We need a frame that holds pleated filter cloth and clips into the side of a pool robot's filter basket. Owners take it out by hand to rinse it. Datum: centre of the basket's open face; x along, y up, depth inward.

- Basket: 260 x 144 outside with 2.5 mm walls at mid-depth, 8 mm corner radius. Draft brings it to 259.5 x 143.5 outside at the rim, with a mouth of 255.5 x 139.5.
- In its floor are three windows, 13 wide, at x 0 and ±90, from about 4 to 8 deep.
- On its top are two catches, 11 wide, at x ±78, 1 mm high, with their holding shoulder 12.9 deep.
- At most 2.3 mm may stand outside the face as the basket slides into its guides. In place, the nearest thing at mid-height is the motor box, 5 mm outside the face.
- Cloth: polyester, 20 pleats running up and down, about 10 deep, glued in.
- Water flows outward; a clogged cloth sees 0.05 bar.
- Pool water; opened weekly.
- Four per machine, 80,000 a year.

A clogged cloth is the load: 0.05 bar over some 250 x 134 mm is about 170 N, pushing outward. Thin bars on the outer face would bow, so a rib stands in every third pleat, 2.6 mm wide and 8.5 mm deep. Each carries 37.6 mm of cloth over 134.5 mm, which makes 0.43 N·m and about 14 MPa. In ABS of 2.3 GPa it still bows about 2.6 mm, so a clogged panel stands some 4.6 mm outside the face at mid-height, only 0.4 mm short of the motor box. That is too little, as the frame's top edge, held by two loops only, bows too. The ribs as drawn must be tripled, to one in every pleat: each then carries 12.5 mm of cloth and bows about 0.9 mm, which leaves some 2.1 mm for the top edge's share and for play. The pleats hide the ribs' depth.

ABS is chosen for the snaps and takes glue well. The frame is injection moulded with 2.2 mm side walls. A 2 mm flange laps over the basket's edge and stops the frame at the right depth.

Three tongues hook into the floor windows. On top, two loops spring over the catches: legs 1.9 mm thick, lifted 0.8 mm at 13 mm from their root, strain by about 1.3%. Tabs on the loops rise 14 mm, so two fingers can lift them and tilt the panel out. Notches and slots in the flange let the mould reach the tongues and loops without slides.

The part in build123d (millimetres):

```python
"""Panel frame. Its flange laps over the basket's edge. Three tongues hook in at the bottom; two fingers pull the tabs of the loops on top, and it tilts out.

z points out of the basket, against the brief's depth. The sizes count it from the basket's middle; the finished solid has z = 0 at the open face."""

import math
from build123d import *

WALL = 2.5
DRAFT = 1
DEEP_DRAFT = 0.6
SHUT_OFF_DRAFT = 4  # of an edge along which the mould's halves shut on each other
PLAY = 0.3  # the flange's edge lies so far inside the basket's outline
FILTER_SIZE = (260, 144, 54)
FILTER_WALL = 2.5
PANEL_DEPTH = 12
PANEL_FLANGE = 2
CATCH_X = 78
CATCH_Z = 12
CATCH_WIDTH = 11
LOOP_LEG = (5.5, 1.6)
LOOP_BAR = 4
LOOP_TAB = 14
BARB_XS = (-90, 0, 90)
BARB_WIDTH = 12
BARB_Z = 21
PLEATS = 20


def oblong(width, height, radius=0, at=(0, 0)):
    return [(at[0] + sx * width / 2, at[1] + sy * height / 2, radius) for sx, sy in ((1, -1), (1, 1), (-1, 1), (-1, -1))]


def between(x0, x1, y0, y1, radius=0):
    return oblong(x1 - x0, y1 - y0, radius, ((x0 + x1) / 2, (y0 + y1) / 2))


def sketch(corners, inset=0.0, z=0.0):
    """The face inside an outline, moved in all round by inset."""
    if sum(a[0] * b[1] - a[1] * b[0] for a, b in zip(corners, [*corners[1:], corners[0]])) < 0:
        corners = corners[::-1]
    points, bends = [Vector(c[0], c[1], z) for c in corners], []
    for k, corner in enumerate(corners):
        come, go = (points[k] - points[k - 1]).normalized(), (points[(k + 1) % len(points)] - points[k]).normalized()
        turn = math.atan2(come.cross(go).Z, come.dot(go))
        inward = Vector(0, 0, 1).cross(come + go).normalized()
        tip = points[k] + inward * (inset / math.cos(turn / 2))
        radius = max(corner[2] - math.copysign(1, turn) * inset, 0.8) if len(corner) > 2 and corner[2] else 0
        leg, rise = radius * abs(math.tan(turn / 2)), math.copysign(radius / math.cos(turn / 2) - radius, turn)
        bends.append((tip - come * leg, tip + inward * rise, tip + go * leg))
    edges = []
    for bend, following in zip(bends, [*bends[1:], bends[0]]):
        if (bend[0] - bend[2]).length > 1e-6:
            edges.append(Edge.make_three_point_arc(*bend))
        edges.append(Edge.make_line(bend[2], following[0]))
    return Face(Wire(edges))


class Pad(BasePartObject):
    """An outline extruded from z0 to z1. It narrows that way by its draft; edge rounds its far end."""

    def __init__(self, corners, z0, z1, draft=DRAFT, inset=0.0, edge=0.0, mode=Mode.ADD):
        solid = extrude(sketch(corners, inset), abs(z1 - z0), dir=(0, 0, 1), taper=draft, mode=Mode.PRIVATE).solid()
        if edge:
            solid = solid.fillet(edge, solid.faces().sort_by(Axis.Z)[-1].edges())
        super().__init__((solid if z1 > z0 else solid.mirror(Plane.XY)).translate((0, 0, z0)), mode=mode)


def corners(part, where=lambda point: True, inside=True):
    """The sharp inside edges of a part, or its outside ones, whose middle lies where asked."""
    faces, found = {}, []
    for face in part.faces():
        for edge in face.edges():
            faces.setdefault(edge, []).append(face)
    for edge, pair in faces.items():
        if len(pair) == 2 and edge.length > 0.01 and where(point := edge @ 0.5):
            a, b = (face.normal_at(point) for face in pair)
            if a.dot(b) < 0.8 and (pair[0].distance_to(point + b * 0.02) < pair[0].distance_to(point - b * 0.02)) == inside:
                found.append(edge)
    return found


CUT = Mode.SUBTRACT
TURNS = (Location(), Rot(0, 0, 180))  # the half turn puts the tongues at the bottom


def station(z):
    """A workplane that puts the piece's origin at that distance from the basket's middle."""
    return Plane.XY.offset(-z)


CARRIER = oblong(*FILTER_SIZE[:2], 8)
CARRIER_EDGE = FILTER_SIZE[2] / 2 - PANEL_FLANGE
LOOP_FOOT = FILTER_SIZE[1] / 2 + 0.2
PANEL_INSET, PANEL_WALL, PANEL_GRID, PANEL_RIB = FILTER_WALL + 0.05, 2.2, 2, (2.6, 8.5)
CLOTH_SIZE = [size - 2 * (PANEL_INSET + PANEL_WALL) for size in FILTER_SIZE[:2]]


def panel_slots():
    """The mould reaches through these to the tongues, and to the bars and tabs of the loops."""
    face, half = FILTER_SIZE[2] / 2, CATCH_WIDTH / 2 + 0.5
    with BuildPart() as slots:
        for x in BARB_XS:
            notch = between(x - BARB_WIDTH / 2 - 0.5, x + BARB_WIDTH / 2 + 0.5, -FILTER_SIZE[1] / 2 - 1, PANEL_INSET + 0.1 - FILTER_SIZE[1] / 2)
            Pad(notch, BARB_Z, face, -SHUT_OFF_DRAFT)
        for x in (CATCH_X, -CATCH_X):
            Pad(between(x - half, x + half, LOOP_FOOT - 0.3, LOOP_FOOT + LOOP_TAB + 1), CATCH_Z, face, -SHUT_OFF_DRAFT)
    return slots.part


face, half, tip = FILTER_SIZE[2] / 2, CATCH_WIDTH / 2 + 0.5 + LOOP_LEG[0], CATCH_Z - LOOP_BAR
with BuildPart(station(CARRIER_EDGE)) as frame:
    Pad(CARRIER, CARRIER_EDGE, face, inset=PLAY)
    Pad(CARRIER, CARRIER_EDGE, face - PANEL_DEPTH, inset=PANEL_INSET)
    Pad(CARRIER, face - PANEL_DEPTH, face - PANEL_GRID, DEEP_DRAFT, PANEL_INSET + PANEL_WALL, mode=CUT)
    with GridLocations(0, CLOTH_SIZE[1] / 2 - 0.5, 1, 2):
        Pad(oblong(CLOTH_SIZE[0] - 4, CLOTH_SIZE[1] / 2 - 3.5, 3), face - PANEL_GRID, face, 0, mode=CUT)
    with GridLocations(3 * CLOTH_SIZE[0] / PLEATS, 0, 6, 1):  # a rib in every third pleat bears the pressure of a clogged cloth
        Pad(oblong(PANEL_RIB[0], CLOTH_SIZE[1] + 1), face - PANEL_GRID, face, 0)
        Pad(oblong(PANEL_RIB[0], CLOTH_SIZE[1] + 1), face - PANEL_GRID, face - PANEL_RIB[1])
    edge = FILTER_SIZE[1] / 2 - PANEL_INSET
    for x in BARB_XS:
        with Locations(Pos(x, 0) * TURNS[1] * Location(Plane.YZ)):
            Pad([(edge - 1, BARB_Z), (edge + 1, BARB_Z), (edge + 1, BARB_Z - 0.6), (edge - 0.2, BARB_Z - 3.4), (edge - 1, BARB_Z - 3.4)], -BARB_WIDTH / 2, BARB_WIDTH / 2, 0)
    for x in (CATCH_X, -CATCH_X):
        Pad(between(x - half, x + half, edge, LOOP_FOOT + LOOP_LEG[1] + 0.2), CARRIER_EDGE, face)
        Pad(between(x - half, x + half, LOOP_FOOT - 0.15, LOOP_FOOT + LOOP_LEG[1] + 0.15), CARRIER_EDGE, tip, DEEP_DRAFT)
        Pad(between(x - CATCH_WIDTH / 2, x + CATCH_WIDTH / 2, LOOP_FOOT + 0.2, LOOP_FOOT + LOOP_TAB, 1), tip + WALL, tip)
    add(panel_slots(), mode=CUT)

result = frame.part
```
